Between the top of each lifting tube and the table beam of a rack carrier lies a pad that passes up to 6.5 kN of thrust, yet lets the tube's head shift 2 mm sideways and tilt a little, so that the jack's screw isn't bent. The head's flat face, the datum, is 61.5 mm across; two 13 mm steel sleeves stand on it, 30 mm apart about the middle and 9.6 mm long, and pass first the pad and then the beam's 6.35 mm floor. The hall is dry with some grease about, and 240 are needed each year.

Something soft in shear but firm in compression is wanted, and a thin rubber disc is both. NBR stands the grease from the screw below. The disc is flat, so it is laser-cut from sheet and needs no mould.

Its thickness follows from the sleeves: 9.6 - 6.35 leaves 3.25 mm, so a 3 mm pad gives 0.25 mm of play at nominal size. That is too little: 3 mm rubber sheet commonly varies by 0.3 mm, and a thick pad would be squeezed and the head clamped before the screws sit on the sleeves. The sleeves must therefore be 10.2 mm long before the pads are fitted. That gives 0.85 mm of play, and with the thickest sheet still 0.55 mm for the floor's own tolerance and its paint. Then the screws can be tightened hard on the sleeves without squeezing the rubber, and the head stays free to float.

At 61.5 mm it covers the head's whole flat face. The 2 mm shift needs 17 mm holes in the beam, so about 2,517 mm² carry the load there, and the pressure is 6,500 / 2,517 = 2.6 MPa. A disc this thin has little free edge to bulge at, and so stays firm. The holes fit the sleeves closely, which keeps the pad in place.

The model, in CadQuery:

```python
"""Head pad. Lets the head float, and keeps bending out of the screw.

z = 0 is the beam's underside; the head's flat face, the datum, lies at z = -3.
"""

import cadquery as cq

TUBE_D = 63.5
HEAD_PAD = 3
HEAD_HOLES = 30
HEAD_SLEEVE = (13, 9.6)


def pair(w, x=0, y=0):
    return [(x - w / 2, y), (x + w / 2, y)]


result = (
    cq.Workplane("XY")
    .circle(TUBE_D / 2 - 1)
    .pushPoints(pair(HEAD_HOLES))
    .circle(HEAD_SLEEVE[0] / 2)
    .extrude(-HEAD_PAD)
)
```
